- Closes the top of a hand pump over its volume correction screw. Laboratory staff lift it off with a fingernail to correct the volume, then press it back. Datum: the rim of the seat that it closes.
- Seat: 45 mm outside, mouth 40.6 mm. Inside, a bead 30.4 mm across stands 0.55 mm proud, its crest 13.1 to 13.5 mm down. The seat's floor is 21.1 mm down, and a boss in the middle is 21.4 mm across.
- Correction screw: a 21 mm head, its top 0.8 mm below the datum in the middle setting. This part must stop it after 1 mm of rise.
- Users press on it with the palm, up to 30 N.
- A shelf leaves 40 mm above the datum when the pump is raised.
- Splashes, and steam at 121 °C.
- 20,000 a year.

A cap that opens often but must not fall off suits a snap fit in PP, which bears repeated bending and, in this grade, steam. It is injection moulded.

- Four tabs reach down to the seat's bead. Each has to bend only 0.5 mm over about 15 mm of length. Short tabs at the rim would be strained far more for the same catch.
- Each tab spans 45°, with equal gaps between. Two slides in the mould can then free the grooves, two tabs each.
- A 40.3 mm plug centres the cap in the mouth, and a narrow face just outside it rests on the seat's rim. The palm's 30 N goes there and not into the tabs.
- Outside that face the edge stands 0.6 mm clear all round, so a fingernail finds the gap from any side.
- A ring under the dome ends 0.2 mm above the datum. The screw's head meets it after 1 mm.
- The dome is 5.5 mm high and about 2.3 mm thick.

The part in build123d (millimetres):

```python
"""Top cap. Origin on the seat's rim. Four springy tabs snap under the seat's bead; a fingernail goes into the gap under the rim."""

from build123d import *

PLAY = 0.15  # a side, between mouldings
FINE = 1  # pitch of the correction screw, which may rise one turn
TOP_R, SEAT_H, DOME_H, NAIL_GAP = 22.5, 12.3, 5.5, 0.6
TOP_MOUTH_R = 20.3
BEAD_R, BEAD_Z, BEAD_DEPTH, TABS, TAB_ANGLE, TAB_T = 15.2, -1.2, 0.55, 4, 45, 1.5
CAL_D = 16
CAL_LOW = -11
CAL_SHANK = 19.5
CAL_HEAD = 3


def bead(r):
    """Profile points, from above, of the bead that holds the top cap, or of its groove: a gentle ramp on, a steep one off."""
    return (r + BEAD_DEPTH, BEAD_Z + 1.4), (r, BEAD_Z + 0.4), (r, BEAD_Z), (r + BEAD_DEPTH, BEAD_Z - 0.4)


r, wall, stop = TOP_MOUTH_R - PLAY, 2.3, CAL_LOW + CAL_SHANK + CAL_HEAD + FINE - SEAT_H
crest, root, tip = BEAD_R - 0.05 + BEAD_DEPTH, SEAT_H + 3, BEAD_Z - 2
with BuildPart() as cap:
    with BuildSketch(Plane.XZ):
        with BuildLine():
            top = TangentArc((0, DOME_H), (TOP_R - 0.9, 2.3), tangent=(1, 0))
            rim = ThreePointArc(top @ 1, (TOP_R - 0.2, 1.8), (TOP_R, 1))
            under = TangentArc((0, DOME_H - wall), (r - 1.5, 0.8), tangent=(1, 0))
            Polyline(rim @ 1, (TOP_R - 0.2, NAIL_GAP), (r + 0.9, NAIL_GAP), (r + 0.8, 0), (r, 0), (r - 0.1, -2), (r - 1.3, -2), under @ 1)
            Line(top @ 0, under @ 0)
        make_face()
        with Locations((CAL_D / 2 - 0.5, stop)):  # a ring that stops the correction screw's head
            Trapezoid(1.2, DOME_H - 2 - stop, 92, align=(Align.CENTER, Align.MIN))
    revolve(axis=Axis.Z)
    with BuildSketch(Plane.XZ.shift_origin((0, 0, -SEAT_H))):
        Polygon((crest + 0.15, root), *bead(BEAD_R - 0.05), (crest, BEAD_Z - 0.7), (BEAD_R - 0.2, tip), (crest - TAB_T + 0.05, tip),
                (crest - TAB_T - 0.12, root), align=None)
    tab = revolve(axis=Axis.Z, revolution_arc=TAB_ANGLE, mode=Mode.PRIVATE)
    with PolarLocations(0, TABS, start_angle=(360 / TABS - TAB_ANGLE) / 2):
        add(tab)

result = cap.part
```
